Shape the body that turns a water cannon's solid stream into a thin conical sheet, 90 degrees across. It should pass 20 L/s at 0.8 MPa.

Datum: our rear face z = 0, flow toward +z, on the nozzle's axis.
- Nozzle: bore radius 24 up to z = 13, then a 45 degree flare to radius 31 at z = 20. The corner between them is rounded to 4 mm.
- Stem: M10, reaching in to z = 16, with a lock nut against our rear face. We set the flow by screwing the baffle along it on the bench. Stem and baffle then go in together, and are turned from the front.
- A sleeve with a bore of radius 33 slides forward round us and gathers the sheet into a jet, so water must still pass between.
- Force: up to 2.9 kN forward, at 1.6 MPa.

Water reaches 40 m/s here. 300 a year.

Water at 40 m/s wears a soft surface, so the baffle is turned from 6061 and hard anodised.

A 45 degree cone gives the 90 degree sheet. It runs parallel to the nozzle's flare, 5 mm further forward, which makes a gap of 5 / √2 = 3.5 mm. At its narrowest, mean radius 23.9, the ring is 2π × 23.9 × 3.54 = 530 mm². At 40 m/s that passes 21 L/s before losses. The margin is small, so the thread matters: one more millimetre forward opens about 630 mm².

The rim's radius is 29. It guides the sheet past most of the flare, and leaves 4 mm to the sleeve's bore for the jet. The rear starts as a neck of radius 11, a seat for the lock nut.

The M10 thread is 18 deep in a blind hole, so the front stays closed. Two 4 mm holes there, 36 apart, take a pin spanner.

CAD program (CadQuery, mm):

```python
"""Baffle."""

import cadquery as cq

TAP_DRILL = {3: 2.5, 4: 3.3, 5: 4.2, 6: 5, 8: 6.8, 10: 8.5}

WATER_R = 24
NOZZLE_END = 360
FLARE = 7
BAFFLE_AT, BAFFLE_R, BAFFLE_LONG, BAFFLE_LIFT, BAFFLE_THREAD = 340, 29, 30, 5, (18, 22)
BAFFLE_CONE = NOZZLE_END - FLARE + BAFFLE_LIFT - WATER_R - BAFFLE_AT  # where its cone of 45 degrees meets the axis
BAFFLE = [(0, 0), (11, 0), (11, BAFFLE_CONE + 11), (BAFFLE_R, BAFFLE_CONE + BAFFLE_R), (BAFFLE_R, BAFFLE_LONG), (0, BAFFLE_LONG)]
PIN_SPANNER, PIN_HOLE = [(18, 0), (-18, 0)], (4, 4)


def tapped(part, face, thread, depth, drilled):
    part = part.faces(face).workplane(origin=(0, 0, 0)).hole(TAP_DRILL[thread], drilled)
    return part.faces(face).workplane(origin=(0, 0, 0)).hole(thread, depth)


part = (
    cq.Workplane("XZ")
    .polyline(BAFFLE)
    .close()
    .revolve(360, (0, 0, 0), (0, 1, 0))
    .edges("%CIRCLE and (not <Z) and (not >Z)")
    .fillet(4)
    .faces("<Z")
    .edges()
    .chamfer(0.5)
    .faces(">Z")
    .edges()
    .chamfer(1)
)
part = tapped(part, "<Z", 10, *BAFFLE_THREAD)
part = part.faces(">Z").workplane(origin=(0, 0, 0)).pushPoints(PIN_SPANNER).hole(*PIN_HOLE)

result = part
```
